In the cable bay of a 75 kW motor drive, this part carries the earth studs. It also closes the gap under the terminal plate, behind which lies copper at up to 800 V.

Datum: wall face (d), cabinet's middle (x), cabinet's lower end (z).

- Three M8 studs point forward at z 60, x -45, 28 and 62. Their 14 mm heads lie behind this part; nuts, 13 mm across flats, press on its front.
- Terminal plate: rear face at d 186.5, lower edge at z 65 as far as x = ±125 and at z 94 beyond, with a 26 mm round cut-out about each stud.
- Two link guards, 2 mm thick, over the plate's lower corners: from x = ±106 to ±161.5, from z 50 up, rear faces at d 189.
- Floor: top at z 31.5, with a cable opening from d 192 forward.
- Side walls: inside faces at x = ±163.5.
- No 12 mm finger may pass between this part and its neighbours.
- It must conduct to the welded chassis.
- Sealed compartment, 40 °C outside.
- 2,000 a year.

An angle does both jobs: its upright leg is the barrier and holds the studs, and its foot is welded to the floor, which makes the earth connection. It is laser cut and bent from 1.5 mm DC01, then powder coated with the chassis, the earth faces masked.

The upright leg rises to z 62, 3 mm under the terminal plate as far as x = ±125. Beyond, the plate's edge is 32 mm above the rail, and the link guards close the opening: they overlap the rail by 12 mm in height and lie 2.5 mm in front of it. At 316 mm long the rail leaves 5.5 mm to each side wall. None of these gaps admits a 12 mm finger.

The studs' centres are only 2 mm below that upper edge, so a straight rail would not surround them. A round tab, 20 mm across, stands up at each stud and backs the whole nut. Seen from the front, it keeps the same 3 mm from the edge of the terminal plate's 26 mm cut-out. Raising the whole edge instead would bring it up against the plate's rear face.

The studs' holes are 8.4 mm across. At 8 mm, the thread's own size, a hole cut 0.1 mm too small would not pass its stud; at 8.4 mm such a hole still leaves 0.3 mm of play. The 14 mm heads and the nuts cover the holes all round.

The foot is 20 mm wide and points toward the wall, because the cable opening begins 5.5 mm in front of the rail.

The model, in CadQuery:

```python
"""Earth rail.

X points right, Y up and Z away from the wall. The origin lies on the floor, in the rail's front face: x 0, z 31.5, d 186.5 from the brief's datum.
"""

import cadquery as cq

SHEET = 1.5  # every bend has an inside radius of one thickness
BOX_BOTTOM = 30
DUCT = 135  # depth of the air duct between the wall and the sealed compartment
BAY = DUCT + SHEET  # back of the sealed compartment
END_LIP = 20
SPACER = 50
SHELF = BAY + SPACER  # rear face of the terminal plate
EARTH_STUDS = [(x, 60) for x in (-45, 28, 62)]
EARTH_RAIL_HALF = 158
EARTH_RAIL_TOP = 62
EARTH_TAB = 20
EARTH_STUD_HOLE = 8.4  # passes an M8 stud even if it is cut a little small

# Carries the earth studs, and closes the gap under the terminal plate
datum = (0, BOX_BOTTOM + SHEET, SHELF)
rail = (
    cq.Workplane("YZ", origin=(0, -datum[1], -datum[2]))
    .polyline([
        (EARTH_RAIL_TOP, SHELF),
        (datum[1], SHELF),
        (datum[1], SHELF - END_LIP),
        (datum[1] + SHEET, SHELF - END_LIP),
        (datum[1] + SHEET, SHELF - SHEET),
        (EARTH_RAIL_TOP, SHELF - SHEET),
    ])
    .close()
    .extrude(EARTH_RAIL_HALF, both=True)
)
rail = rail.edges(cq.selectors.NearestToPointSelector((0, 0, 0))).fillet(2 * SHEET)
rail = rail.edges(cq.selectors.NearestToPointSelector((0, SHEET, -SHEET))).fillet(SHEET)

studs = cq.Workplane("XY", origin=(0, -datum[1], -SHEET)).pushPoints(EARTH_STUDS)
rail = rail.union(studs.circle(EARTH_TAB / 2).extrude(SHEET))
rail = rail.cut(studs.circle(EARTH_STUD_HOLE / 2).extrude(SHEET))

result = rail
```
